Every tooth of a twelve-tooth stator gets the same cap on both ends, to carry the coil over the iron. Datum: stack's end face z = 0, motor axis at the origin, tooth along +y.

Requirements:
- Tooth 2.2 mm wide between y 9.3 and 15; yoke behind it.
- Film 0.15 mm thick insulates the tooth's sides. It stands 0.6 mm past the stack between y 9.3 and 15, and needs its room beside the cap.
- Stack has two pits, 1 mm across and 0.25 mm deep, at x ±2.6, y 16.05.
- Coil of 0.16 mm wire builds up to 1.4 mm over the cap.
- On one end, two square pins, 0.45 × 3.2 mm, stand at x ±2.09, y 15.86, starting at z 1. They must hold during winding and soldering.
- A circuit board rests at z 3 there.
- Stay outside the 16.8 mm rotor bore and inside 34 mm diameter; neighbours follow every 30°.
- 1500 V AC test; potted and cured at 120 °C.
- 480,000 a year.

The cap must insulate, guide fine wire and hold hot pins, so I mould it in glass-filled PBT. One shape for both ends needs one mould; the pin holes simply stay empty at the end without pins.

A saddle 1 mm thick covers the tooth, with its upper edges rounded to 0.4 mm so that the wire isn't bent sharply. Cheeks 2.5 mm high stand at both ends of it and leave 1.5 mm for the 1.4 mm coil. The inner cheek is 4 mm wide and 0.8 mm thick, to stay clear of bore and neighbours. The outer one is 6.2 × 1.7 mm because it holds the pins.

The pin holes are 0.6 mm round. A 0.45 mm square pin measures 0.64 mm across its corners, so these bite. A small block rises to z 3 and carries the board. Two 0.88 mm pegs, 0.2 mm long, locate the cap in the stack's pits until the coil ties it down.

The part in build123d (millimetres):

```python
"""End insulator. Caps one end of a tooth: a saddle for the coil between two cheeks; the outer one holds the pins and the board."""

import math
from build123d import *

TOOTH_W = 2.2
TIP_BACK = 9.3
YOKE_FLAT = 15
PUNCH_R = 0.25
INTERLOCKS = ((-2.6, 16.05), (2.6, 16.05))
PEG_D, PEG_L = 0.88, 0.2
PLATE_T, PLATE_R, CHEEK_H, STANDOFF_H, STANDOFF_W = 1, 0.4, 2.5, 3, 1.6
INNER_CHEEK_W, INNER_CHEEK_T, OUTER_CHEEK_W, OUTER_CHEEK_T = 4, 0.8, 6.2, 1.7
PIN_R = 16
PIN_ANGLE = 7.5
PIN_HOLE = 0.6
UP = (Align.CENTER, Align.CENTER, Align.MIN)
DOWN = (Align.CENTER, Align.CENTER, Align.MAX)


def polar(radius, angle):
    return radius * math.cos(math.radians(angle)), radius * math.sin(math.radians(angle))


def pin_places():
    return [polar(PIN_R, 90 + way * PIN_ANGLE) for way in (-1, 1)]


with BuildPart() as cap:
    with BuildSketch(Plane.XZ.offset(-TIP_BACK)) as saddle:
        Rectangle(TOOTH_W, PLATE_T, align=(Align.CENTER, Align.MIN))
        fillet(saddle.vertices().group_by(Axis.Y)[-1], PLATE_R)
    extrude(amount=TIP_BACK - YOKE_FLAT)
    with BuildSketch():
        with Locations((0, TIP_BACK - INNER_CHEEK_T / 2)):
            RectangleRounded(INNER_CHEEK_W, INNER_CHEEK_T, PUNCH_R)
        with Locations((0, YOKE_FLAT + OUTER_CHEEK_T / 2)):
            RectangleRounded(OUTER_CHEEK_W, OUTER_CHEEK_T, PLATE_R)
    extrude(amount=CHEEK_H)
    with Locations((0, YOKE_FLAT + OUTER_CHEEK_T / 2, CHEEK_H)):
        Box(STANDOFF_W, OUTER_CHEEK_T, STANDOFF_H - CHEEK_H, align=UP)
    with Locations(*INTERLOCKS):
        Cylinder(PEG_D / 2, PEG_L, align=DOWN)
    with Locations(*[(*p, PLATE_T) for p in pin_places()]):
        Cylinder(PIN_HOLE / 2, CHEEK_H, align=UP, mode=Mode.SUBTRACT)

result = cap.part
```
